A hand lever closes a 5C collet by sliding a sleeve over a ring of balls. Design the sleeve. Positions are along the spindle from the ball plane, rearward positive.

It slides on a cage of 51.95 mm diameter that holds fourteen 8 mm balls. Open, their centres lie at radius 23.1; the sleeve must press them to 22.0 and keep them there with the hand off. Two rollers, 10 mm in diameter, move it both ways; their line goes from -10.7 (open) to 0 (closed) and their inner ends are at radius 29.8. The yoke arms leave 70 mm between them. Open, the sleeve stops on a flange at -18.4; closed, on a snap ring of 55.1 mm diameter whose front face is at 11.5.

At full draw the balls push outward with 3.25 kN in all. The lever gives about 1.1 kN, up to 1.4 kN against the stop. Greased; 1,500 a year.

Balls press on the bore at 232 N each, so the sleeve is 100Cr6, turned, hardened and ground, then blackened.

The bore does the work. Its mouth is 54.2 mm and takes the open balls. From there a ramp starts at 16° and curves through a 25 mm radius into a 52 mm land. On a plain 16° ramp, full load would need 3.25 × (0.29 + 0.1) = 1.26 kN, more than the lever gives; the curve flattens as the load grows. Closed, the balls sit about 3 mm onto the land, where their push is square to the travel and cannot drive the sleeve back.

Outside it is 68 mm, 1 mm clear of each arm. The roller groove is 10.4 mm wide and 59 mm at its floor, which leaves 3.5 mm of wall over the land. A step 19 mm from the front meets the snap ring, with a 57.1 mm counterbore around it.

CAD program (build123d, mm):

```python
"""Sleeve. z runs rearward from its front face, which lies 7.7 in front of the ball plane when closed and 18.4 when open."""

from math import radians, tan
from build123d import *

SLEEVE_D, SLEEVE_L, SLEEVE_LIP, SLEEVE_GROOVE_D, SLEEVE_GROOVE_W = 68, 22, 2.5, 59, 10.4
BALL_RISE = 1.1
RAMP_AT, RAMP_ANGLE, RAMP_BLEND, SLEEVE_STEP = 14, 16, 25, 19  # the ramp flattens into the land as the pull rises
RAMP_END = RAMP_AT + BALL_RISE / tan(radians(RAMP_ANGLE))
CAGE_D = 52
CLIP_D = 55.1


def nearest(shapes, *points):
    return [min(shapes, key=lambda shape: shape.distance_to(point)) for point in points]


def outline(*corners):
    """A face from its corners (u, v) or (u, v, radius)."""
    with BuildSketch() as sketch:
        with BuildLine():
            Polyline(*[corner[:2] for corner in corners], close=True)
        make_face()
        for u, v, radius in (corner for corner in corners if corner[2:]):
            fillet(nearest(sketch.vertices(), (u, v)), radius)
    return sketch.face()


def half_section(*corners):
    """The half section of a round piece from its corners (diameter, z) or (diameter, z, chamfer)."""
    with BuildSketch() as sketch:
        add(outline(*[(corner[0] / 2, corner[1]) for corner in corners]))
        for d, z, size in (corner for corner in corners if corner[2:]):
            chamfer(nearest(sketch.vertices(), (d / 2, z)), size)
    return Plane.XZ * sketch.face()


mouth, flank = CAGE_D + 2 * BALL_RISE, SLEEVE_LIP + SLEEVE_GROOVE_W
with BuildPart() as sleeve:
    revolve(half_section((CAGE_D, 0, 0.6), (SLEEVE_D, 0, 0.5), (SLEEVE_D, SLEEVE_LIP), (SLEEVE_GROOVE_D, SLEEVE_LIP), (SLEEVE_GROOVE_D, flank),
                         (SLEEVE_D, flank), (SLEEVE_D, SLEEVE_L, 1), (CLIP_D + 2, SLEEVE_L), (CLIP_D + 2, SLEEVE_STEP), (mouth, SLEEVE_STEP),
                         (mouth, RAMP_END), (CAGE_D, RAMP_AT)))
    fillet(nearest(sleeve.edges(), (0, CAGE_D / 2, RAMP_AT)), RAMP_BLEND)
    fillet(nearest(sleeve.edges(), *[(0, SLEEVE_GROOVE_D / 2, z) for z in (SLEEVE_LIP, flank)]), 0.5)

result = sleeve.part
```
